The left lower leg of a walking robot, from knee to ankle. The knee axis is the datum; x forward, y outward, z up.

- Knee: 30 mm shaft along y. Bearing inner rings start at y ±22.5, as do fixed 70 mm bosses round them. Travel 137°.
- Push link: mid-plane, 14 thick, eye radius 16, on a 16 × 40 pin at x −15.5, z −39. It comes from above and folds down behind; 10 kN.
- Two ankle drives, 64 across, pilot 45, six M4 on 56, 2.5 dowel 28 behind the axis. Upper: x 2, z −119, seat y 17, output face y 25. Lower: x 8, z −195, facing the other way.
- Ankle: axis z −370; two 12 mm bushes with flanges against faces at y ±15.
- Knee torque 340 N m, ankle 40 N m, landing 1 kN.
- 50 a year.

One block of 7075-T6, milled, keeps knee, drives and ankle in line without joints. It is 48 thick at the drives and narrows to 24 above the ankle.

A 15 mm slot from behind takes the link, and runs down to z −83.5 so that the link can fold into it. The pin bears on 12.5 mm of metal each side: 10,000/(2 × 16 × 12.5) = 25 MPa.

Round the knee the flanks are cut back to y ±22, clear of the fixed bosses. Only a 45 mm land stands up 0.5, to meet the bearings' inner rings.

Each drive passes through a 64.6 bore and is bolted to a 7 mm seat, 1 mm short of its output face. The thinnest wall beside a bore is 3.2, and less at its rounded edge. At the upper drive the knee's torque has fallen to 340 × 251/370 = 231 N m. Over the 71 mm between front and rear wall that is 3.3 kN, or about 25 MPa in the thin one, 41 wide. Side pockets and a window above the ankle take out weight.

The model, in CadQuery:

```python
"""Left shin."""

import math
import cadquery as cq

GRIP = 0.02  # a bore for a pressed pin is this much under size
BUSH_SEAT = 0.02  # the seat of a plain bush, over size
LEAD = 0.5  # lead-in chamfer
M4 = (4.5, 7.6)  # clearance hole and counterbore
SINK = 0.3  # a cap head lies this far under its face


class U64:
    """Sizes of the hollow unit."""
    d, plate, pilot, dowel = 64, 7, 45, 2.5
    mount = (6, 4, 56)


class THIGH:
    length = 330
    unit = (-12, -86)
    boss = (70, 22.5)


class KNEE:
    lever, phase = 42, 24.5
    pin, pin_length = 16, 40
    shaft = 30
    head = (45, 2.5)
    recess = (72, 22)
    slot = 15


class SHIN:
    length, half, head, lug = 370, 24, 30, 15
    units = ((2, -119), (8, -195))
    bulge = (5, 38.5)
    neck = (12, -305)
    toe, edge = 12, 4
    slot = (3, -83.5)
    taper = ((24, -230), (12, -282), (12, -305), (23, -338))
    fork = (15, -337)
    pocket = ((-8, -58), (20, -34), (23, -80), (-12, -80))
    pocket_floor = 11
    window = ((6, -250, 11), (0, -288, 4))


class ANKLE:
    bush = (8, 12, 8)


def polar(r, degrees, centre=(0, 0)):
    return (centre[0] + r * math.cos(math.radians(degrees)), centre[1] + r * math.sin(math.radians(degrees)))


def bolt_circle(count, d, centre):
    """Evenly spaced points, half a step off the X axis."""
    return [polar(d / 2, (k + 0.5) * 360 / count, centre) for k in range(count)]


def side_view(y0, y1):
    """The (x, z) workplane from which a positive extrusion runs from y0 to y1."""
    return cq.Workplane("XZ", origin=(0, max(y0, y1), 0))


def belt(circles, y0, y1):
    """A plate inside a belt laid anticlockwise round circles (x, z, r), from y0 to y1; r < 0 is a hollow."""
    runs = []
    for (x0, z0, r0), (x1, z1, r1) in zip(circles, circles[1:] + circles[:1]):
        way = math.atan2(z1 - z0, x1 - x0) - math.asin((r1 - r0) / math.hypot(x1 - x0, z1 - z0))
        sx, sz = math.sin(way), -math.cos(way)
        runs.append(((x0 + sx * r0, z0 + sz * r0), (x1 + sx * r1, z1 + sz * r1)))
    sketch = side_view(y0, y1).moveTo(*runs[0][0])
    for (_, b), (c, _) in zip(runs, runs[1:] + runs[:1]):
        sketch = sketch.lineTo(*b).tangentArcPoint(c, relative=False)
    return sketch.close().extrude(abs(y1 - y0))


def rod(points, d, y0, y1):
    """A round hole or boss at each point (x, z), from y0 to y1."""
    return side_view(y0, y1).pushPoints(points).circle(d / 2).extrude(abs(y1 - y0))


def bore(point, d, y0, y1):
    """A seat with a lead-in at y0."""
    lead = math.copysign(LEAD, y1 - y0)
    return (
        cq.Workplane("XY", origin=(point[0], 0, point[1]))
        .polyline([(0, y0), (d / 2 + LEAD, y0), (d / 2, y0 + lead), (d / 2, y1), (0, y1)])
        .close()
        .revolve(360, (0, 0, 0), (0, 1, 0))
    )


def knee_pin():
    """The link's lower pin in the shin, as (x, z)."""
    lean = math.degrees(math.atan2(-THIGH.unit[0], THIGH.length + THIGH.unit[1]))
    return polar(KNEE.lever, -90 - KNEE.phase + lean)


def make_left_shin():
    s, ankle, (neck, level) = SHIN, (0, -SHIN.length), SHIN.neck
    pin = knee_pin()
    upper, lower = ((s.bulge[0], z, s.bulge[1]) for _, z in s.units)

    # side view, trimmed to the front view
    part = belt(
        [(0, 0, s.head), (*pin, s.lug), (-62, -72, -38), upper, lower, (-neck - 170, level, -170),
         (0, -s.length, s.toe), (neck + 190, level - 12, -190), lower, upper],
        -s.half - 1, s.half + 1,
    )
    flanks = [(s.half, 60), *s.taper, (s.taper[-1][0], -s.length - 30)]
    front = (
        cq.Workplane("YZ")
        .polyline(flanks + [(-y, z) for y, z in flanks[::-1]])
        .close()
        .extrude(100, both=True)
        .edges("|X")
        .filter(lambda e: s.taper[-1][1] - 1 < e.Center().z < s.taper[0][1] + 1)
        .fillet(40)
    )
    part = part.intersect(front)
    part = (
        part.faces()
        .filter(lambda f: abs(f.normalAt().y) < 1e-3)
        .edges()
        .filter(lambda e: abs(e.tangentAt(0.5).y) < 0.9)
        .fillet(s.edge)
    )

    # slot for the knee's link, and the ankle's fork
    slot = (
        cq.Workplane("XY")
        .box(s.slot[0] + 60, KNEE.slot, 60 - s.slot[1], centered=(False, True, False))
        .translate((-60, 0, s.slot[1]))
        .edges("|X")
        .fillet(KNEE.slot / 2 - 1)
    )
    fork = (
        cq.Workplane("XY")
        .box(80, 2 * s.fork[0], s.fork[1] + s.length + 30, centered=(True, True, False))
        .translate((0, 0, -s.length - 30))
        .edges("|X")
        .fillet(8)
    )
    part = part.cut(slot).cut(fork)

    for k in (1, -1):
        # clears the thigh's bearing seat, and takes in the pin's lug
        part = part.cut(belt([(0, 0, KNEE.recess[0] / 2), (*pin, s.lug + 1)], k * KNEE.recess[1], k * s.half))
        part = part.union(rod([(0, 0)], KNEE.head[0], k * KNEE.recess[1], k * THIGH.boss[1]))
        pocket = (
            side_view(k * s.pocket_floor, k * s.half)
            .polyline(s.pocket)
            .close()
            .extrude(s.half - s.pocket_floor)
            .edges("|Y")
            .fillet(4)
        )
        part = part.cut(pocket)

    part = part.cut(bore((0, 0), KNEE.shaft, THIGH.boss[1], -THIGH.boss[1]))
    part = part.cut(belt(list(s.window), -s.half, s.half))
    part = part.cut(bore(pin, KNEE.pin - GRIP, KNEE.recess[1], -KNEE.pin_length / 2))  # the pin stops on its floor
    part = part.cut(rod([pin], KNEE.pin - 4, -s.half, s.half))
    part = part.cut(rod([ankle], ANKLE.bush[1] + BUSH_SEAT, -s.half, s.half))

    # the upper unit's output points out, the lower one's in
    count, m, circle = U64.mount
    for k, (x, z) in zip((1, -1), s.units):
        seat, face = k * (s.half - U64.plate), k * s.half
        screws = bolt_circle(count, circle, (x, z))
        part = part.cut(rod([(x, z)], U64.d + 0.6, -face, seat))
        # the ring that the unit is bolted to: pilot, dowel and sunk screws
        part = part.cut(bore((x, z), U64.pilot, seat, face))
        part = part.cut(rod([(x - circle / 2, z)], U64.dowel, seat, face))
        part = part.cut(rod(screws, M4[0], seat, face))
        part = part.cut(rod(screws, M4[1], face - k * (m + SINK), face))
    return part


result = make_left_shin()
```
